With this hand lever the operator of a floor scrubber lifts the squeegee through a Bowden cable, and it must stay up by itself. Its pivot, the datum, is a plastic bush 14 mm outside with a 6.5 mm body; the cable comes up from a point 170 mm below and needs 85 mm of pull, at up to 120 N, from an M5 eye bolt that holds it 19 mm off the lever's outer face; two stop screws with 13 mm heads, centred 40.1 mm below and 8.2 mm behind the pivot, and 27.2 mm above and 30.6 mm ahead of it, allow a turn of 140°. The hand holds a ball knob with an M6 stud and should need less than 80 N, splashes are usual, and the yearly number is 1,500.

The lever needs a handle, a crank for the cable and two edges for the stops, all in one plane. One piece of 6 mm S235, laser-cut and zinc-plated, gives them.

The eye bolt sits on a 66 mm crank, set 20° from the handle. Over the 140° turn its distance from the cable's exit grows from 148 to 233 mm, which is the 85 mm wanted. At the end the crank has passed its top by about 20°, so the squeegee's weight pulls the lever onto its stop and holds it there.

The knob is 130 mm from the pivot. At worst the hand needs 120 × 66 / 130 = 61 N.

One edge of the handle and one of the crank are straight, 13 mm off the lines through the pivot, and meet the stop heads flat. The lever turns freely on its bush, so in its own plane it bends most at the crank: 61 N × 68 mm = 4.1 N m over 676 mm³ gives 6 MPa. The cable pulls 22 mm beside the plate's middle, so its 120 N also bend the plate sideways, by up to 2.6 N m; over the 72 mm³ beside the bush hole that gives 37 MPa, against a yield of 235 MPa. Eye bolt and knob screw into threads in the plate.

The model, in CadQuery:

```python
"""Squeegee lever. A handle along x, with a crank for the cable; its two straight edges meet the stops.
The origin is the pivot; with the squeegee up, x points up and y to the rear."""

import math
import cadquery as cq


def sin(degrees):
    return math.sin(math.radians(degrees))


def cos(degrees):
    return math.cos(math.radians(degrees))


PLATE = 6
BUSH_D = 14
LEVER_L = 130
LEVER_W = 26
CRANK_R = 66
CRANK_LEAD = 20

CRANK = (CRANK_R * cos(CRANK_LEAD), -CRANK_R * sin(CRANK_LEAD))


def on_crank(u, v):
    """The place of a point u along the crank and v across it."""
    return (u * cos(CRANK_LEAD) + v * sin(CRANK_LEAD), v * cos(CRANK_LEAD) - u * sin(CRANK_LEAD))


half = LEVER_W / 2
heel = on_crank(0, -half)
tip = on_crank(CRANK_R + half, -half)
root = ((CRANK_R + half - half * sin(CRANK_LEAD)) / cos(CRANK_LEAD), -half)  # where the crank runs into the handle

result = (
    cq.Workplane("XY")
    .moveTo(0, half)
    .lineTo(LEVER_L, half)
    .threePointArc((LEVER_L + half, 0), (LEVER_L, -half))
    .lineTo(*root)
    .lineTo(*tip)
    .lineTo(*heel)
    .threePointArc((-half, 0), (0, half))
    .close()
    .extrude(PLATE)
    .edges(cq.selectors.NearestToPointSelector((*tip, PLATE / 2)))
    .fillet(half - 1)
    .edges(cq.selectors.NearestToPointSelector((*root, PLATE / 2)))
    .fillet(10)
    .faces(">Z")
    .workplane(origin=(0, 0, 0))
    .pushPoints([(0, 0)])
    .hole(BUSH_D)
    .pushPoints([CRANK])
    .hole(5)
    .pushPoints([(LEVER_L, 0)])
    .hole(6)
)
```
